We need a clamp that holds both ends of a toothed belt on a jaw and links them to a moving saddle above. Two per robot, 600 a year.

Datum: x along the belt from the clamp's middle, y across from the belt's middle, z up from the jaw's top. The belt is 15 wide, its back 1.3 thick above z = 0. The jaw spans x ±18.5, y −16 to 8, with M3 threads at x = ±13.5, y = −10.5. The saddle's underside is at z = 26.8; two M4 screws come down through it at x = ±5, y = −11.75, reaching 8 mm below.

On the way up there is only a slot from y = −17 to −6.5. A wall stands at y = 9. Keys for the M3 screws come straight down from above.

The belt pulls with up to 157 N along x, either way. The belt's back settles with time, and the grip must not go slack.

The belt lies to one side of the only way up, so the clamp is a cranked block: a foot over the belt and a neck beside it. At this shape and number I mill it from 6061 bar.

The foot is 37 × 24 × 8 mm. Only a 2 mm heel touches the jaw; the rest stands 1.1 mm above it, 0.2 less than the belt's back. The screws sit between heel and belt, so they keep pressing as the belt settles. About 4.5 / 15 = 30% of their force reaches the belt's middle.

The neck is 18 mm long and 8.5 wide, which leaves 1 mm each side in the slot and room beside it for the M3 heads and the key. The belt's pull bends it most at the saddle: 157 × 26 = 4,100 N mm. With the two M4 holes taken out, the section has about 386 mm³, so the bending stress is 11 MPa. The belt also pulls 11.75 mm to the side of the neck's middle, which twists it by 157 × 11.75 = 1,840 N mm and adds about 6 MPa of shear. Together that is about 15 MPa, which 6061 bears easily. The M4 threads are 9.5 mm deep for screws that reach 8.

CAD program (CadQuery, mm):

```python
"""Y belt clamp."""

import cadquery as cq

pitches = {3: 0.5, 4: 0.7, 5: 0.8, 6: 1.0}
clearances = {3: 3.4, 4: 4.5, 5: 5.5, 6: 6.6}
eg15_top = 24
belt_pitch = 3
belt_t = 1.3
pulley_d = 18.4
jaw_teeth = 6
belt_squeeze = 0.2
clamp_l = 2 * jaw_teeth * belt_pitch + 1
clamp_ys = (-16, 8)
clamp_heel = 2
clamp_screws = 27
clamp_screw_y = -10.5
y_clamp_fixings = 10
y_clamp_t = 8
y_neck_l = 18
y_neck_w = 8.5
bed_seat = 116
y_drive_z = 104
saddle_low = bed_seat + eg15_top
y_clamp_h = saddle_low - y_drive_z - pulley_d / 2


def block(length, ys, zs):
    return cq.Workplane("XY", origin=(0, ys[0], zs[0])).box(
        length, ys[1] - ys[0], zs[1] - zs[0], centered=(True, False, False)
    )


def belt_clamp(front, height):
    """A toe clamp: only its heel meets the jaw, so that the screws go on squeezing the belt's back as it settles."""
    return block(clamp_l, (front, clamp_ys[1]), (0, height)).cut(
        block(clamp_l, (clamp_ys[0] + clamp_heel, clamp_ys[1]), (0, belt_t - belt_squeeze))
    )


def make_y_belt_clamp():
    """Its neck rises beside the belt, through the slot, to the saddle."""
    jaw_top = cq.Workplane("XY", origin=(0, clamp_screw_y, y_clamp_t))
    neck_top = cq.Workplane("XY", origin=(0, clamp_ys[0] + y_neck_w / 2, y_clamp_h))
    return (
        belt_clamp(clamp_ys[0], y_clamp_t)
        .union(block(y_neck_l, (clamp_ys[0], clamp_ys[0] + y_neck_w), (y_clamp_t, y_clamp_h)))
        .copyWorkplane(jaw_top)
        .rarray(clamp_screws, 1, 2, 1)
        .hole(clearances[3], y_clamp_t)
        .copyWorkplane(neck_top)
        .rarray(y_clamp_fixings, 1, 2, 1)
        .hole(4, 9.5)
        .copyWorkplane(neck_top)
        .rarray(y_clamp_fixings, 1, 2, 1)
        .hole(4 - pitches[4], 9.5 + 2 * pitches[4])
    )


result = make_y_belt_clamp()
```
